Under the nose of a spray drone sit a pilot's camera and a ground radar. This part holds and shelters them. Datum: the frame's underside at the row of camera screws, x to the right as seen from the front, y aft, z up.

- Camera: 100 x 24 x 24 mm, front face at y = -11.5, M3 threads below at x = ±45, y = 0. Its lens, 13 mm, looks forward at z = -71, with 20 mm lamps at x = ±35. Their fronts are at y = -15.
- Radar: 80 x 60 x 17 mm, its middle at y = 27, hangs outside below, M3 threads at x = ±28, y = 39, lead at y = 47.
- A 5.1 mm wire aerial points forward at x = -33, z = -43. Two aerial leads leave sideways at y = 46, z = -9.
- Frame holes for M4: x = ±96, y = 26 and 66.
- The two units weigh 125 g; landings triple that.
- Sun, spray, rinsing. 200 a year.

Sun and spray matter more than the 4 N of load, so the housing is ASA, which weathers well, with a 1.6 mm wall. It is a tub, open at the top where the frame closes it. Its walls have 1.5 degrees of draft, and the mould draws straight up.

I injection-mould it, because the thin wall and the 3 mm screw ears come out in one piece. One slide forms all the front openings: lens, lamps and wire aerial, each slightly larger than what passes it. At 200 a year a second slide isn't worth having, so the side holes for the aerial leads are drilled in a jig, as are the holes in the floor.

The front is 104 mm wide for the camera. The body then widens to 172 mm, close to the four ears. The floor carries the camera on its inside and the radar on its outside. Its edges are rounded by 2.1 mm, and along the two sides by 14 mm.

The floor has two drains, 6 mm holes at x = ±60, y = 47, beside the radar, drilled in the same jig. Screws fill four of the other holes and the radar covers the one for its lead, so without drains up to 2 mm of water could stand round the camera. The camera's lower front edge is square and stands only 0.6 mm behind the front wall. It would ride 0.2 mm up a 1.4 mm radius between floor and wall, so inside that radius is 0.5 mm. Outside it is 2.1 mm, which keeps the wall at 1.6 mm; with 3 mm it would thin to 1.2 mm there.

The part in CadQuery (millimetres):

```python
"""Camera housing. The origin lies 371 mm aft of the brief's datum and 331 mm below it; the axes run the same way."""

from math import radians, tan
import cadquery as cq

SIDES = (-1, 1)
CLEAR = {3: 3.4, 4: 4.5, 6: 6.6}  # clearance holes
ARM_Z = 358
SHEET = 2
FRAME_GAP = 50
LOWER_TOP, UPPER_UNDER = ARM_Z - FRAME_GAP / 2, ARM_Z + FRAME_GAP / 2
BELLY, DECK = LOWER_TOP - SHEET, UPPER_UNDER + SHEET
HOUSING_PLAN = [(52, -385, 6), (86, -362, 8), (86, -280, 10)]  # at the height of the lenses
HOUSING_BOTTOM, HOUSING_CORNER, HOUSING_EDGE, HOUSING_WALL, HOUSING_DRAFT = 246, 14, 2.1, 1.6, 1.5  # inside, the edge's radius is 0.5 and clears the camera
HOUSING_EARS, HOUSING_EAR = [(96, -345), (96, -305)], (6, 3)
LENS_Z, LAMP_PITCH, HEADLAMP_D, LENS_D = 260, 70, 20, 13
CAMERA_HOLES = [(s * 45, -371) for s in SIDES]
RADAR_HOLES = [(s * 28, -332) for s in SIDES]
RADAR_LEAD = (0, -324)
RADAR_LEAD_D, COAX_HOLE = 8, (-325, 322, 6)  # y, z, diameter
DRAIN_D, DRAIN_HOLES = 6, [(s * 60, -324) for s in SIDES]  # beside the radar
WHISKER = (-33, 288)


def mirrored(half):
    """A whole outline from the corners of its right half."""
    return [*half, *[(-p[0], *p[1:]) for p in reversed(half) if p[0]]]


def both_sides(spots):
    return [(s * x, *rest) for x, *rest in spots for s in SIDES]


def outline(points, z):
    """A face at height z through corners (x, y, corner radius)."""
    corners = [cq.Vector(x, y, z) for x, y, _ in points]
    face = cq.Face.makeFromWires(cq.Wire.makePolygon(corners, close=True))
    for corner, (_, _, r) in zip(corners, points):
        nearest = min(face.Vertices(), key=lambda v: (v.Center() - corner).Length)
        face = face.fillet2D(r, [nearest])
    return face


def shrunk(points, by):
    """The corners of a convex, counterclockwise outline whose sides have moved inward."""
    corners = []
    for a, p, b in zip(points[-1:] + points, points, points[1:] + points[:1]):
        m, n = (cq.Vector(u[1] - v[1], v[0] - u[0]).normalized() for u, v in ((a, p), (p, b)))
        shift = (m + n) * (by / (1 + m.dot(n)))
        corners.append((p[0] + shift.x, p[1] + shift.y, *[r - by for r in p[2:]]))
    return corners


def housing_flare(z):
    return (z - LENS_Z) * tan(radians(HOUSING_DRAFT))


def housing_body(inset):
    low, high, half = HOUSING_BOTTOM - 1, BELLY + inset, HOUSING_PLAN[1][0] + 0.5
    plan = cq.Solid.extrudeLinear(
        outline(shrunk(mirrored(HOUSING_PLAN), inset - housing_flare(low)), low),
        cq.Vector(0, 0, high - low),
        -HOUSING_DRAFT,
    )
    front = [(half + housing_flare(HOUSING_BOTTOM), HOUSING_BOTTOM), (half + housing_flare(DECK), DECK)]
    profile = (
        cq.Workplane("XZ")
        .polyline(shrunk(mirrored(front), inset))
        .close()
        .extrude(500)
        .edges("|Y and <Z")
        .fillet(HOUSING_CORNER - inset)
    )
    # the rim of the floor; the fillet runs on along the sides
    return (
        cq.Workplane(obj=plan)
        .intersect(profile)
        .edges()
        .filter(lambda e: e.Center().z < LENS_Z and e.BoundingBox().xlen > 1)
        .fillet(HOUSING_EDGE - inset)
    )


def housing_windows(reach=2):
    """Lamps, lens and wire aerial look through the front wall."""
    start = -HOUSING_PLAN[0][1] - HOUSING_WALL - 1
    depth = HOUSING_WALL + 1 + reach
    return (
        cq.Workplane("XZ")
        .workplane(offset=start)
        .pushPoints(both_sides([(LAMP_PITCH / 2, LENS_Z)]))
        .circle((HEADLAMP_D + 0.6) / 2)
        .pushPoints([(0, LENS_Z)])
        .circle((LENS_D + 0.6) / 2)
        .pushPoints([WHISKER])
        .circle(5.2 / 2)
        .extrude(depth)
    )


def housing_blank():
    """As it leaves the mould."""
    outside, inside = housing_body(0), housing_body(HOUSING_WALL)
    ears = (
        cq.Workplane("XY", origin=(0, 0, BELLY))
        .pushPoints([(0, y) for _, y in HOUSING_EARS])
        .slot2D(2 * HOUSING_EARS[0][0] + 2 * HOUSING_EAR[0], 2 * HOUSING_EAR[0])
        .extrude(-HOUSING_EAR[1])
    )
    ear_holes = (
        cq.Workplane("XY", origin=(0, 0, BELLY))
        .pushPoints(both_sides(HOUSING_EARS))
        .circle(CLEAR[4] / 2)
        .extrude(-HOUSING_EAR[1])
    )
    return outside.union(ears).cut(inside).cut(ear_holes).cut(housing_windows())


floor_holes = (
    cq.Workplane("XY", origin=(0, 0, HOUSING_BOTTOM))
    .pushPoints(CAMERA_HOLES + RADAR_HOLES)
    .circle(CLEAR[3] / 2)
    .pushPoints([RADAR_LEAD])
    .circle(RADAR_LEAD_D / 2)
    .pushPoints(DRAIN_HOLES)
    .circle(DRAIN_D / 2)
    .extrude(HOUSING_WALL)
)
coax_holes = (
    cq.Workplane("YZ")
    .center(*COAX_HOLE[:2])
    .circle(COAX_HOLE[2] / 2)
    .extrude(HOUSING_EARS[0][0], both=True)
)

result = housing_blank().cut(floor_holes).cut(coax_holes)
```
